Motors lie on dealers' shelves with the key already in the shaft. A cap has to keep both clean and free of knocks until the motor is installed.

Measured from the shaft's end, in mm:
- Shaft: 19 across, up to a 25 shoulder at 33.5.
- Key: 6 wide, from 2 to 30, its top 12 from the shaft's axis.

The cap must:
- push on and pull off by hand, without tools and without marking the ground surface;
- stay on when the motor is tipped or carried;
- cover the whole key;
- cost next to nothing, as it is thrown away. 5,000 a year.

LDPE is soft enough not to mark a ground shaft, stretches over it and is cheap to mould. The wall is about 1.1 mm throughout.

A bore that gripped all along would be hard to push on and hard to take off the core. The first 3 mm at the closed end are tightest, at 18.7 mm on the 19 mm shaft. From there the bore widens to 19.6 mm near the mouth, which is also the mould's draft, and leaves the shaft about 13 mm in.

A rib along one side covers the key. Its channel is 6.3 mm wide and 12.1 mm from the axis at the closed end, so it clears the key by 0.1 mm on top and 0.15 mm at each flank.

The cap is 32 mm deep inside. It covers the key's end at 30 mm and stops 1.5 mm short of the shoulder. A 31 mm collar at the mouth gives fingers something to pull on.

The part in CadQuery (millimetres):

```python
"""Shaft cap. Z = 0 lies on the shaft's end; the rib covers the key."""

import math
import cadquery as cq

CORE_DRAFT = 2.5
LEAD_IN = 0.5
SHAFT_D = 19
KEY_W = 6
KEYWAY_DEPTH = 3.5
CAP_WALL, CAP_L, CAP_COLLAR_D, CAP_GRIP, CAP_FIT, CAP_DRAFT = 1.1, 32, 31, 3, 0.3, 0.8  # a band at its closed end grips the shaft


def lean(depth, angle=CORE_DRAFT):
    return depth * math.tan(math.radians(angle))


def outline(corners):
    """A face through corners (x, y) or (x, y, radius)."""
    face = cq.Sketch().polygon([c[:2] for c in corners + corners[:1]])
    for x, y, radius in (c for c in corners if len(c) == 3):
        face = face.reset().vertices(cq.selectors.NearestToPointSelector((x, y, 0))).fillet(radius)
    return face.reset()


def section(corners):
    """A half section (radius, z), to revolve about Z."""
    return cq.Workplane("XZ").placeSketch(outline(corners))


CAP_BORE_R, CAP_CREST, CAP_HALF = (SHAFT_D - CAP_FIT) / 2, SHAFT_D / 2 - KEYWAY_DEPTH + KEY_W + 0.1, KEY_W / 2 + 0.15
CAP_FLARE = lean(CAP_L, CAP_DRAFT)


def cap_rib(wall, radius):
    """The section, at the cap's mouth, of the channel for the key or of the rib over it."""
    crest, half = CAP_CREST + CAP_FLARE + wall, CAP_HALF + CAP_FLARE + wall
    face = outline([(0, -half), (crest, -half, radius), (crest, half, radius), (0, half)])
    return cq.Workplane("XY", origin=(0, 0, CAP_L)).placeSketch(face)


def cap_room():
    mouth = CAP_BORE_R + CAP_FLARE
    return (
        section([(0, 0), (CAP_BORE_R, 0, 0.5), (CAP_BORE_R, CAP_GRIP), (mouth, CAP_L - LEAD_IN), (mouth + 0.3, CAP_L), (0, CAP_L)])
        .revolve(360, (0, 0, 0), (0, 1, 0))
        .union(cap_rib(0, 0.6).extrude(-CAP_L, taper=CAP_DRAFT))
    )


tube, collar = CAP_BORE_R + CAP_WALL, CAP_COLLAR_D / 2
cap = (
    section([(0, -CAP_WALL), (tube, -CAP_WALL, 0.6), (tube + CAP_FLARE, CAP_L - CAP_WALL, 0.8), (collar, CAP_L - CAP_WALL), (collar, CAP_L), (0, CAP_L)])
    .revolve(360, (0, 0, 0), (0, 1, 0))
    .union(cap_rib(CAP_WALL, 1.5).extrude(-CAP_L - CAP_WALL, taper=CAP_DRAFT))
    .cut(cap_room())
)

result = cap
```
